Six of these hold two steel flanges together over a glass pressure tube. The flanges' facing sides must be 556 mm apart; the lower one is the datum. That distance sets the squeeze of an O-ring on the glass, so all six must agree closely, and the O-ring forgives 0.25 mm either way in all.

They stand on a circle of 104 mm radius around the tube, which is 160 mm outside. Each flange has a 6.6 mm hole at every position, through which an M6 screw reaches 9 mm beyond the flange's face. At 8 bar each one is pulled with 2.45 kN, and it should not yield at three times that. The fitter tightens the upper screws last and must be able to stop the piece from turning. Buffer runs down them. 600 a year.

I make a plain rod with a thread in each end, so its end faces set the distance and the screws only clamp. It is 10 mm ground 316L bar, faced to 556 mm in sets of six, so that a set agrees even if the setting drifts.

Each end is tapped M6, 13 mm deep in a 16 mm hole. Two flats, 9 mm across and 10 mm long, take a spanner near the upper end. They cross the tapped hole, and that is the weakest section: 47 mm², so 52 MPa at 8 bar and 155 MPa at three times that, below the roughly 200 MPa at which 316L yields. An 8 mm rod would keep only 22 mm² around the thread and reach 334 MPa.

Under pressure the rod stretches 2,450 × 556/(78.5 × 193,000) = 0.09 mm, which the O-ring follows.

The part in FreeCAD (millimetres):

```python
"""Tie rod."""

import FreeCAD as App
import Part
from FreeCAD import Vector

LOWER_Z = 437
UPPER_Z = 1015
FLANGE_T = 22
ROD_D = 10
FLATS_AF = 9
FLATS_L = 10
FLATS_DOWN = 13
ROD_TAP = 13
ROD_DRILL = 16
ROD_L = UPPER_Z - LOWER_Z - FLANGE_T

rod = Part.makeCylinder(ROD_D / 2, ROD_L)

cuts = []
for z, up in ((0, Vector(0, 0, 1)), (ROD_L, Vector(0, 0, -1))):
    end = Vector(0, 0, z)
    tap = Part.makeCylinder(6 / 2, ROD_TAP, end, up)  # M6
    drill = Part.makeCylinder(5 / 2, ROD_DRILL, end, up)
    cuts.append(tap.fuse(drill))

flat_w = ROD_D - FLATS_AF
for s in (1, -1):
    corner = Vector(
        s * ROD_D / 2 - flat_w / 2,
        -ROD_D / 2,
        ROD_L - FLATS_DOWN - FLATS_L / 2,
    )
    cuts.append(Part.makeBox(flat_w, ROD_D, FLATS_L, corner))

result = rod.cut(cuts).removeSplitter()
Part.show(result)
```
